- Carries the firing signal from a circuit board down to a thyristor's gate leg. The current is a few tens of milliamps.
- Datum: the ceramic plate that it is soldered to, and the centre of the board's slot, x = y = 0.
- Gate leg: 0.8 wide, centred at x = 2.1, its foot lying from y = -0.4 to -1.8.
- A ground conductor starts at x = 3.5, power conductors at y = ±3.6. Keep 0.4 clear of each.
- Board: underside 4.7 and far side 6.3 above the plate; slot 1.0 (x) x 1.9 (y).
- It must stand by itself while the board is lowered over it.
- Two in each unit: 40,000 a year.

Current decides nothing here; handling does. The tang is 1.2 mm wide and 0.61 mm thick, stiff enough to stand 7.7 mm high and enter the slot without being guided. It leaves 1.4 mm beyond the board for solder.

The foot is a pad 3.6 mm wide that ends at x = 2.7. The gate leg needs only one half of it. The other half balances the part on its solder and widens its stance under the tall tang. The ground conductor stays 0.8 mm away, the power conductors 1.8 mm.

Copper strip, stamped and bent once in a progressive die and then tinned, solders readily at both ends.

The part in build123d (millimetres):

```python
"""Gate strap."""

from functools import cache
from build123d import *

STRAP_T = 0.61
STRAP_R = 0.5
TANG_H = 7.7
GATE_TANG_W = 1.2
GATE_STRAP = (2.7, 3.6, GATE_TANG_W)


@cache
def strap(reach, width, tang_w):
    """A flat conductor along x, with a tang bent up at the origin."""
    bend = STRAP_R + STRAP_T / 2
    with BuildPart() as conductor:
        with BuildSketch(Plane.XZ) as knee:
            with Locations((-STRAP_T / 2, 0)):
                Rectangle(STRAP_T, TANG_H, align=Align.MIN)
                Rectangle(reach, STRAP_T, align=Align.MIN)
            fillet(knee.vertices().sort_by_distance((0, STRAP_T))[0], STRAP_R)
            fillet(knee.vertices().sort_by_distance((0, 0))[0], STRAP_R + STRAP_T)
        extrude(amount=tang_w / 2, both=True)
        fillet(conductor.edges().filter_by(Axis.X).group_by(Axis.Z)[-1], STRAP_R)
        with BuildSketch():
            with Locations(((reach + bend) / 2, 0)):
                RectangleRounded(reach - bend, width, STRAP_R)
        extrude(amount=STRAP_T)
    return conductor.part


result = strap(*GATE_STRAP)
```
